Two batteries ride on a tray that slides into a drone's nose. This part guides and holds the tray, and also holds a power plug. Datum: the nose; x right, y forward, z up, in mm.

- Foam bay: 84 wide, y -27 to -290, or 140 wide behind y -236. Floor at z -22, hollowed in the middle from y -60 to -176 and right across from -192 to -256.
- Tray: 3 thick, 79 wide over its first 152, then 24 wide. Its underside starts at y -33, z -20 and rises 8 degrees rearward. It enters from the rear.
- An M4 x 8 thumb screw passes through the tray on its centre line, 230 from its front.
- Tray and packs: 0.9 kg, launched at 91 m/s², so 82 N rearward.
- XT60 plug, centred at x 50, y -268, z 2, facing fore and aft. Its finger recesses fit an opening 15.8 x 7.2.
- Four a year.

One PETG print does three jobs that would otherwise need brackets glued into foam one by one. Its thin feet rest where the floor is solid.

Each side rail has a lip below the tray and one above, 3.3 mm apart for the 3 mm sheet, and overlaps its edge by 2.5 mm. The upper lips stop short of the rear and are bevelled there, so the tray finds its way in.

The thumb screw goes into a threaded insert in a post 34 mm high. The insert is 5 mm wide and its hole 4.6 mm: in a hole as wide as the insert itself, its knurls would melt into nothing and it could turn or lift out. The launch pulls on its top with 82 N, which is 2.8 N m. On the 10 x 8 mm foot that would be 26 MPa across the printed layers, too near their strength. So a 2.4 mm keel runs forward from the post, rises to its top as a 45 mm gusset, and carries a flange 12 mm wide.

A 3 mm wall beside the post holds the plug in an opening of 16.4 x 8.5 mm. One that fitted the recesses, 7.2 mm high, wouldn't let the plug in. Its body is about 16 x 8.1 mm on either side of them, so the 3.4 mm bar over such an opening would have to bend 0.9 mm. That is about 150 MPa even with the bar's ends free, three times what PETG bears. So the opening passes the whole body, and the plug is set in it with epoxy, which fills the recesses and keys it. Windows in the side webs save weight.

CAD program (FreeCAD, mm):

```python
"""Tray guide."""

import FreeCAD as App
import Part
from FreeCAD import Vector

SIDES = (-1, 1)
PLY = 3
PACK_FLOOR = -22
TRAY_NOSE = (-33, -20)
TRAY_SLOPE = 8
TRAY_HALF = 39.5
TRAY_LENGTH = 152
THUMB_Y = -230
TRAY = App.Placement(Vector(0, *TRAY_NOSE), App.Rotation(Vector(1, 0, 0), -TRAY_SLOPE))
POST_GUSSET = 45
BATTERY_PLUG = (50, -268, 2)


def box(x0, x1, y0, y1, z0, z1):
    corner = Vector(min(x0, x1), min(y0, y1), min(z0, z1))
    return Part.makeBox(abs(x1 - x0), abs(y1 - y0), abs(z1 - z0), corner)


def both_sides(half):
    return [*half, *[(-p[0], *p[1:]) for p in half[::-1]]]


def extrude_x(points, x0, x1):
    """The points are given in (y, z)."""
    corners = [Vector(x0, y, z) for y, z in points]
    return Part.Face(Part.makePolygon(corners + corners[:1])).extrude(Vector(x1 - x0, 0, 0))


def extrude_y(points, y0, y1):
    """The points are given in (x, z)."""
    corners = [Vector(x, y0, z) for x, z in points]
    return Part.Face(Part.makePolygon(corners + corners[:1])).extrude(Vector(0, y1 - y0, 0))


def on(y, z):
    """A point of the tray's frame, as (y, z)."""
    p = TRAY.multVec(Vector(0, y, z))
    return p.y, p.z


INSERT = (5, 6)  # outside diameter and length of an M4 heat-set insert
INSERT_HOLE = 4.6  # narrower than the insert, so that its knurls melt into the wall


def make_tray_guide():
    """Two sloping rails, a keel that braces the post for the thumb screw, and the holder of the flight pack's XT60 plug"""
    (plug_x, plug_y, plug_z), floor, fence = BATTERY_PLUG, PACK_FLOOR, TRAY_HALF + 0.3
    front, rear, post = -10, -TRAY_LENGTH, on(THUMB_Y, 0)[0]
    parts = []
    for side in SIDES:
        web = extrude_x([(on(front, 0)[0], floor), on(front, 5), on(rear, 5), (on(rear, 0)[0], floor)], side * fence, side * (fence + 1.5))
        window = extrude_x([(-100, floor + 3), on(rear + 10, -5), (-174, floor + 3)], side * fence, side * (fence + 1.5))
        parts.append(web.cut(window))
        parts.append(box(side * fence, side * (fence + 1.5), -179, plug_y - 3, floor, floor + 10))
        parts.append(extrude_x([on(front - 1, -1.5), on(front - 1, 0), on(rear, 0), on(rear, -1.5)], side * (fence - 2.8), side * (fence + 1)))
        parts.append(extrude_x([on(front - 1, PLY + 0.3), on(front - 1, 5), on(-134, 5), on(-128, PLY + 0.3)], side * (fence - 2.8), side * (fence + 1)))
    for y in (-52, -180):
        parts.append(box(-fence - 1, fence + 1, y - 4, y + 4, floor, floor + 1.2))
    parts.append(box(-20, plug_x + 11, post + 3, plug_y - 4, floor, floor + 1.2))
    parts.append(extrude_x([(-50, floor), (-50, floor + 1), (-150, floor + 15), (post + POST_GUSSET, floor + 15), on(THUMB_Y + 4, -2), (post, floor)], -1.2, 1.2))
    parts.append(extrude_x([(-70, floor + 2), (-70, floor + 4), (-150, floor + 15), (post, floor + 15), (post, floor + 13), (-150, floor + 13)], -6, 6))
    parts.append(box(-9, 9, -52, post, floor, floor + 1.2))
    parts.append(extrude_y(both_sides([(fence + 1, floor), (fence + 1, floor + 6), (6, floor + 15)]), -181, -179))
    parts.append(box(-fence - 1.5, plug_x, plug_y - 3, plug_y, floor, floor + 10))
    parts.append(extrude_x([(post + 5, floor), on(THUMB_Y + 5, 0), on(THUMB_Y - 5, 0), (post - 3, floor)], -5, 5))
    parts.append(box(plug_x - 11, plug_x + 11, plug_y - 3, plug_y, floor, plug_z + 7))
    guide = parts[0].multiFuse(parts[1:])

    depth = INSERT[1] + 2
    insert_hole = Part.makeCylinder(INSERT_HOLE / 2, depth, Vector(0, THUMB_Y, -depth)).transformed(TRAY.toMatrix())
    plug = box(plug_x - 8.2, plug_x + 8.2, plug_y - 4, plug_y + 1, plug_z - 4.25, plug_z + 4.25)  # passes the plug's body, which is set in with epoxy
    return guide.cut(insert_hole).cut(plug).removeSplitter()


result = make_tray_guide()
Part.show(result)
```
